Users watch a wafer through a small quartz window in the side of an aluminium vacuum chamber. This part keeps the window in its seat. Positions are from the window's axis.

- The window is 32 mm across and lies sunk in the chamber. A soft ring, 24 mm inside and 32 mm outside, covers its rim and ends level with the chamber's face.
- An O-ring behind the window pushes it outward with an estimated 300 N while the chamber is at atmosphere. Vacuum pulls it inward.
- The chamber has four M4 threads at ±18 mm, both across and up.
- The sight hole behind the window is 20 mm wide and ends 32.5 mm behind the chamber's face; the view should not become much narrower.
- The flat on the chamber is 61 mm wide and 52 mm high.
- The wall runs at 120 °C.
- Production: 20 a year.

Quartz is brittle, so the retainer must press evenly on the soft ring and not bend. I mill it from 6061 flat bar, 50 x 50 x 10 mm, which fits the flat with 1 mm to spare above and below. The alloy is untroubled by 120 °C and cuts fast.

Its back is plain. As the soft ring ends level with the chamber, the plate can seat on metal and the screws can't crush the window.

Across the middle, half the O-ring's push acts about 9 mm from the screws: 150 N x 9 mm / 460 mm³ = 2.9 MPa. At that stress the plate stays practically flat.

The opening is 20 mm, like the sight hole, so it covers the whole soft ring. Its outer 3 mm flare at 45° to 26 mm. This widens the steepest line of sight from about 25° to 27° off the axis. Four 4.5 mm holes take the M4 screws.

The part in OpenSCAD (millimetres):

```openscad
// Window retainer.

$fn = 96;

eps = 0.01;

CLEAR_M4 = 4.5;
WINDOW_BORE = 20;
WINDOW_SCREWS = [for (x = [-18, 18], y = [-18, 18]) [x, y]];
RETAINER = [50, 50, 10];
RETAINER_FLARE = 3;

// A flat rectangle about the origin, with holes of one size.
module make_plate(size, d, holes, r = 2) {
    difference() {
        linear_extrude(size[2])
            offset(r = r)
                square([size[0] - 2 * r, size[1] - 2 * r], center = true);
        for (p = holes)
            translate([p[0], p[1], -eps])
                cylinder(d = d, h = size[2] + 2 * eps);
    }
}

// Revolves corners (diameter, height) about the z axis.
module turned(corners) {
    rotate_extrude()
        polygon([for (c = corners) [c[0] / 2, c[1]]]);
}

t = RETAINER[2];

difference() {
    make_plate(RETAINER, CLEAR_M4, WINDOW_SCREWS, 3);
    turned([
        [0, -eps],
        [WINDOW_BORE, -eps],
        [WINDOW_BORE, t - RETAINER_FLARE],
        [WINDOW_BORE + 2 * RETAINER_FLARE, t],
        [WINDOW_BORE + 2 * RETAINER_FLARE, t + eps],
        [0, t + eps]
    ]);
}
```
